The customer welds this flange to the backing pipe of their vacuum system and screws it to our booster pump. One goes with each pump, 200 a year.

The pipe is stainless, 206 mm outside with a 3 mm wall. In one hall it comes from below, in the other from the side. Both pump ports are alike, and the flange must fit either.

Taking the port's face as datum: it is 285 mm across, with a 200 mm bore and a recess 213 mm wide and 4.5 deep. Twelve M10 threads, 20 mm deep, lie on a 260 mm circle, the first 15° from the port's centre line. The port has no groove, so the flange must hold the seal, an FKM O-ring of 5 mm cord at about 225 mm diameter. The screws are M10 x 35 with 2 mm washers.

Inside is dry air, nitrogen or argon under vacuum. Paint and zinc are not allowed there.

Stainless 304 welds to the customer's pipe and needs no coating in the gas path. The flange is cut from plate, then turned and drilled.

A spigot of 212.7 mm, 4 mm high, centres it in the port's recess. It stops 0.5 mm short of the floor, so the flat faces meet first. The O-ring groove is 3.8 mm deep, which squeezes the 5 mm cord by 24%.

On the other side is a socket 206.5 mm wide and 8 deep. The pipe slips in with 0.25 mm all round, and its 200 mm bore continues that of the flange without a step. The weld lies at the outer face, with 12.2 mm of steel between that face and the groove's floor.

At 16 mm thick, the flange leaves 35 - 16 - 2 = 17 mm of each screw in the 20 mm thread. The twelve holes are 11 mm. Under vacuum the air presses on the flange outside the pipe with 0.1 x π/4 x (225² - 206²) = 640 N, which helps the screws to close the joint.

The model, in FreeCAD:

```python
"""Outlet counter flange."""

import math

import FreeCAD as App
import Part
from FreeCAD import Vector

BREAK = 0.5  # x 45 degrees, on the cut edges that a hand meets
ISO200 = {"od": 285, "circle": 260, "recess": 213, "bore": 200, "ring": 225}  # ISO-F 200, 12 x M10
PORT_SCREWS = 12
PORT_START = 15
SPIGOT_H = 4
SPIGOT_PLAY = 0.3
BLANK_T = 16
RIM_CHAMFER = 1.5
OUTLET_FLANGE = (ISO200, BLANK_T, ISO200["bore"], 206.5, 8)  # weld socket for a 206 x 3 pipe
GROOVE_W = 6.6
GROOVE_H = 3.8


def turned(profile):
    """A solid of revolution about z, from (diameter, z) corners."""
    points = [Vector(d / 2, 0, z) for d, z in profile]
    face = Part.Face(Part.makePolygon(points + points[:1]))
    return face.revolve(Vector(0, 0, 0), Vector(0, 0, 1), 360)


def port_plate_section(port, thickness, bore, step_d, step_h):
    """A plate on an ISO-F port: spigot and O-ring groove below, a step above."""
    od, spigot, c = port["od"], port["recess"] - SPIGOT_PLAY, RIM_CHAMFER
    inner, outer = port["ring"] - GROOVE_W, port["ring"] + GROOVE_W
    floor, mouth = thickness - step_h, bore + 2 * BREAK
    return [(bore, BREAK - SPIGOT_H), (mouth, -SPIGOT_H), (spigot - 2 * BREAK, -SPIGOT_H), (spigot, BREAK - SPIGOT_H), (spigot, 0),
            (inner, 0), (inner, GROOVE_H), (outer, GROOVE_H), (outer, 0),
            (od - 2 * c, 0), (od, c), (od, thickness - c), (od - 2 * c, thickness),
            (step_d + 2 * BREAK, thickness), (step_d, thickness - BREAK), (step_d, floor), (mouth, floor), (bore, floor - BREAK)]


def port_plate(port, thickness, *sizes):
    plate = turned(port_plate_section(port, thickness, *sizes))
    holes = []
    for i in range(PORT_SCREWS):
        angle = math.radians(PORT_START + i * 360 / PORT_SCREWS)
        x, y = port["circle"] / 2 * math.cos(angle), port["circle"] / 2 * math.sin(angle)
        holes.append(Part.makeCylinder(5.5, thickness + 2, Vector(x, y, -1)))
    return plate.cut(holes)


result = port_plate(*OUTLET_FLANGE)
Part.show(result)
```
